This is the underside of a flat vacuum gripper, 120 x 60 mm with 5 mm corners; heights count from its rim, x and y from its centre. A tray of equal outline meets it at 4.5 mm with a 2.5 mm wall, drafted 2 degrees, and encloses a chamber at 80 kPa of vacuum. Seven 3.6 mm posts and four corner bosses in the tray end at 8.4 mm. M3 screws join the two at x ±52.2, y ±22.2: those at (52.2, -22.2) and (-52.2, 22.2) come from above, the others from below. Underneath go a 0.3 mm film, pierced with a 0.5 mm hole over each cell to throttle the air, and a 10 mm foam pad with 16 cells, in rows of 5, 6 and 5 at y -14, 0 and 14, spaced 17.5 mm. A flat workpiece squeezes the foam by 4 mm, then rests on the rim. Yearly need: 1,500.

Film and foam are 10.3 mm thick and 4 mm must stand out, so the pocket is 6.3 mm deep. The top at 8.4 mm then leaves a 2.1 mm plate. With the cells open, 80 kPa on 6,200 mm² push it up with about 500 N, which the posts, the corner bosses and the tray's rim take.

It is moulded in ABS and parted at the seam, with 1 degree of draft on pocket and outside. Above the seam a cup enters the tray with 0.3 mm of clearance and locates the two. Round it a groove 1.9 mm wide and 1.3 deep takes a 2 mm sponge cord, squeezed by 0.7 mm.

Sixteen 3 mm holes connect the cells to the chamber. The pocket goes round the four corners, which stay solid for the screws. Two have seats for heat-set M3 inserts. The other two have 6.5 mm bores that sink the heads, and a 2.5 mm floor for a metal sleeve, so the preload does not rest on ABS.

CAD program (FreeCAD, mm):

```python
"""Suction plate."""

from math import radians, sqrt, tan
import FreeCAD as App
import Part
from FreeCAD import Vector

FACE_L, FACE_W, FACE_R = 120, 60, 5
SEAM_Z = 4.5
TRAY_DRAFT = 2
DRAFT, PIN_DRAFT = 1, 0.6
WALL = 2.5
CORNER_X, CORNER_Y = 104.4 / 2, 44.4 / 2
OPEN_CORNERS = [(CORNER_X, -CORNER_Y), (-CORNER_X, CORNER_Y)]
BLIND_CORNERS = [(CORNER_X, CORNER_Y), (-CORNER_X, -CORNER_Y)]  # screwed from below
CORNER_BORE = 6.5
CORNER_R, CORNER_FLOOR, CORNER_CORE = 5, WALL, 0.9
SLEEVE_D = 4.5
SLEEVE_SEAT_D = 7
INSERT_D = 4
INSERT_HOLE = 6
RIM_LAND = 0.9
CORD_GROOVE_W = 1.9
CORD_GROOVE_H = 1.3
CUP_INSET = RIM_LAND + CORD_GROOVE_W
POCKET_INSET, POCKET_H, PLATE_T = 4.4, 6.3, 2.1
PLATE_TOP = POCKET_H + PLATE_T
PLATE_HOLE = 3
CELL_PITCH = 17.5
CELL_ROW = 14
CELLS = [((i - (n - 1) / 2) * CELL_PITCH, y) for y, n in ((-CELL_ROW, 5), (0, 6), (CELL_ROW, 5)) for i in range(n)]
RING_SEAT = 0.75  # for O-rings of 1 mm cord
LEAD_IN = 0.4
PRESS = 0.08  # brass in plastic


def lean(height, angle=DRAFT):
    """How far a drafted wall moves in over its height."""
    return height * tan(radians(angle))


def level(shape, z):
    """The edges that lie at height z."""
    return [e for e in shape.Edges if all(abs(v.Z - z) < 0.001 for v in e.Vertexes)]


def rounded_wire(corners, z):
    """A closed wire at height z, from its square corners (x, y, radius)."""
    arcs = []
    for i, (x, y, r) in enumerate(corners):
        before, after = corners[i - 1], corners[(i + 1) % len(corners)]
        p = Vector(x, y, z)
        start = p + (Vector(before[0], before[1], z) - p).normalize() * r
        end = p + (Vector(after[0], after[1], z) - p).normalize() * r
        centre = start + end - p
        arcs.append((start, centre + (p - centre) * (1 / sqrt(2)), end))
    edges = []
    for i, (start, middle, end) in enumerate(arcs):
        edges.append(Part.Arc(start, middle, end).toShape())
        edges.append(Part.LineSegment(end, arcs[(i + 1) % len(arcs)][0]).toShape())
    return Part.Wire(edges)


def insert_seat(d, depth):
    """A cored hole for a heat-set insert, down from z = 0, at the size of the insert's body halfway down."""
    r, taper = d / 2, lean(depth / 2, PIN_DRAFT)
    return Part.makeCone(r - taper, r + taper, depth, Vector(0, 0, -depth))


def sleeve_seat():
    """A hole for a screw's sleeve, down from z = 0 through a wall, with the seat of the sleeve's O-ring."""
    r, seat = (SLEEVE_D - PRESS) / 2, SLEEVE_SEAT_D / 2
    hole = Part.makeCylinder(r, WALL, Vector(0, 0, -WALL))
    return hole.fuse(Part.makeCylinder(seat, RING_SEAT, Vector(0, 0, -RING_SEAT))).removeSplitter()


def face_outline(inset, z):
    x, y, r = FACE_L / 2 - inset, FACE_W / 2 - inset, max(FACE_R - inset, 1)
    return rounded_wire([(x, y, r), (-x, y, r), (-x, -y, r), (x, -y, r)], z)


def pocket_outline(inset, z):
    """The foam's pocket, which goes round the corner screws."""
    x, y = FACE_L / 2 - POCKET_INSET - inset, FACE_W / 2 - POCKET_INSET - inset
    lobe_r, r = CORNER_R + inset, 1.5 - inset
    lobe_x, lobe_y = CORNER_X - lobe_r, CORNER_Y - lobe_r
    quarter = [(x, lobe_y, r), (lobe_x, lobe_y, lobe_r), (lobe_x, y, r)]
    corners = []
    for sx, sy in ((1, 1), (-1, 1), (-1, -1), (1, -1)):
        points = quarter if sx == sy else quarter[::-1]
        corners += [(sx * px, sy * py, pr) for px, py, pr in points]
    return rounded_wire(corners, z)


plate = Part.makeLoft([face_outline(lean(SEAM_Z), 0), face_outline(0, SEAM_Z)], True, True)

# Groove for the sealing cord, the cup that enters the tray, and the foam's pocket
groove_z = SEAM_Z - CORD_GROOVE_H
groove = Part.Face(face_outline(RIM_LAND, groove_z)).extrude(Vector(0, 0, CORD_GROOVE_H))
groove = groove.cut(Part.Face(face_outline(CUP_INSET, groove_z)).extrude(Vector(0, 0, CORD_GROOVE_H)))
plate = plate.cut(groove)

cup_top = face_outline(CUP_INSET + lean(PLATE_TOP - SEAM_Z, TRAY_DRAFT), PLATE_TOP)
cup = Part.makeLoft([face_outline(CUP_INSET, SEAM_Z), cup_top], True, True)
cup = cup.makeChamfer(LEAD_IN, level(cup, PLATE_TOP))
plate = plate.fuse(cup).removeSplitter()

pocket = Part.makeLoft([pocket_outline(0, 0), pocket_outline(lean(POCKET_H), POCKET_H)], True, True)
pocket = pocket.makeFillet(0.5, level(pocket, POCKET_H))
plate = plate.cut(pocket)

holes = [Part.makeCylinder(PLATE_HOLE / 2, PLATE_T, Vector(x, y, POCKET_H)) for x, y in CELLS]
holes += [insert_seat(INSERT_D, INSERT_HOLE).translated(Vector(x, y, PLATE_TOP)) for x, y in OPEN_CORNERS]
holes += [sleeve_seat().translated(Vector(x, y, PLATE_TOP)) for x, y in BLIND_CORNERS]
plate = plate.cut(holes)

for corners, deep in ((OPEN_CORNERS, CORNER_CORE), (BLIND_CORNERS, PLATE_TOP - CORNER_FLOOR)):
    for x, y in corners:
        plate = plate.cut(Part.makeCone(CORNER_BORE / 2, CORNER_BORE / 2 - lean(deep), deep, Vector(x, y, 0)))

result = plate.removeSplitter()
Part.show(result)
```
